A red pointer, 10 mm in diameter and 35 mm long, must mark the spot where a laser head's invisible beam is focused. It should ride on the lens barrel, 25 mm in diameter, so that it follows the focus. With the barrel's lower end as datum, the focus lies 35.8 mm below it on the axis. The nozzle under the barrel is 32 mm in diameter down to 17 mm, then tapers to 5 mm at 30 mm. It screws into the barrel and comes off by hand, once the air hose is pulled from its push-in elbow. Above, 34 mm of barrel is free at the top of its stroke, and sideways there are 75 mm from the axis. The barrel's wall is only 1.5 mm thick over its lowest 14.5 mm, where it is threaded inside for the nozzle and the lens's ring; from 16 mm up it is 4 mm. Both pointer and holder must come off without tools other than a hexagon key. The head accelerates briskly. We make 200 machines a year.

The pointer's axis has to go through the focus and miss the nozzle. At 50° from the vertical it passes the corner where the nozzle's taper begins by about 4 mm, and the nozzle's tip by about 3 mm; at 40° it would graze that corner.

The holder is a ring round the barrel with an arm to one side, milled from 6061-T6 plate and 16 mm high. It starts 1 mm above the barrel's end, clear of the nozzle, and stays within the free 34 mm. The ring's wall and the walls beside the pointer's bore are 5 mm, and 6 mm fillets join arm and ring.

The arm's end is cut square to the pointer, which shortens it to 60 mm from the axis at the bottom and 47 mm at the top. The pointer's bore is 10.1 mm.

One M4 set screw holds the holder on the barrel and another the pointer, each in about 5 mm of thread. The first must be tightened lightly because the barrel's wall is thin where it bears, 12 mm above the barrel's end. The ring is closed and can't pass the nozzle: to take the holder off, draw out the pointer, unscrew the nozzle by hand, slacken the first screw and slide the holder down.

The model, in FreeCAD:

```python
"""Pointer holder."""

import math

import FreeCAD as App
import Part
from FreeCAD import Vector

BARREL_D = 25
BARREL_THREAD_L = 14
LENS_T = 2
LENS_FOCUS = 50.8
POINTER_D, POINTER_L, POINTER_TILT, POINTER_OFF = 10, 35, 50, 47
HOLDER_Z0, HOLDER_Z1, HOLDER_WALL, HOLDER_FACE = 1, 17, 5, 23  # face: from the pointer's lens to the holder's slanted end
FOCAL_Z = BARREL_THREAD_L + LENS_T / 2 - LENS_FOCUS  # from the barrel's lower end

POINTER_PLACE = App.Placement(Vector(0, 0, FOCAL_Z), App.Rotation(Vector(0, 1, 0), -POINTER_TILT)) * App.Placement(
    Vector(0, 0, POINTER_OFF), App.Rotation()
)


def flip(p):
    """The point's mirror image across the XZ plane."""
    return Vector(p.x, -p.y, p.z)


# Plan: a ring with an arm towards -X, with fillets where they meet
ring_r = BARREL_D / 2 + HOLDER_WALL
arm_y = POINTER_D / 2 + HOLDER_WALL
fillet_r = 6
centre = Vector(-math.sqrt((ring_r + fillet_r) ** 2 - (arm_y + fillet_r) ** 2), arm_y + fillet_r, 0)
on_arm = Vector(centre.x, arm_y, 0)
on_ring = centre * (ring_r / (ring_r + fillet_r))
middle = centre + (on_arm + on_ring - centre * 2).normalize() * fillet_r

arm = Part.makePolygon([flip(on_arm), Vector(-60, -arm_y, 0), Vector(-60, arm_y, 0), on_arm])
plan = Part.Wire(arm.Edges + [
    Part.Arc(on_arm, middle, on_ring).toShape(),
    Part.Arc(on_ring, Vector(ring_r, 0, 0), flip(on_ring)).toShape(),
    Part.Arc(flip(on_ring), flip(middle), flip(on_arm)).toShape(),
])
plan.translate(Vector(0, 0, HOLDER_Z0))
holder = Part.Face(plan).extrude(Vector(0, 0, HOLDER_Z1 - HOLDER_Z0))
holder = holder.cut(Part.makeCylinder(BARREL_D / 2, HOLDER_Z1 - HOLDER_Z0 + 2, Vector(0, 0, HOLDER_Z0 - 1)))

# Slanted end, pointer bore and its screw hole, in the pointer's frame
beyond = Part.makeBox(100, 100, 100, Vector(-50, -50, HOLDER_FACE))
pointer = Part.makeCylinder((POINTER_D + 0.1) / 2, POINTER_L)
pointer_screw = Part.makeCylinder(2, HOLDER_WALL + 2, Vector(0, -arm_y, HOLDER_FACE - HOLDER_WALL), Vector(0, 1, 0))
for tool in (beyond, pointer, pointer_screw):
    holder = holder.cut(tool.transformed(POINTER_PLACE.toMatrix()))

# Screw hole to the barrel
holder = holder.cut(
    Part.makeCylinder(2, HOLDER_WALL + 2, Vector(ring_r, 0, HOLDER_Z1 - HOLDER_WALL), Vector(-1, 0, 0))
)

result = holder
Part.show(result)
```
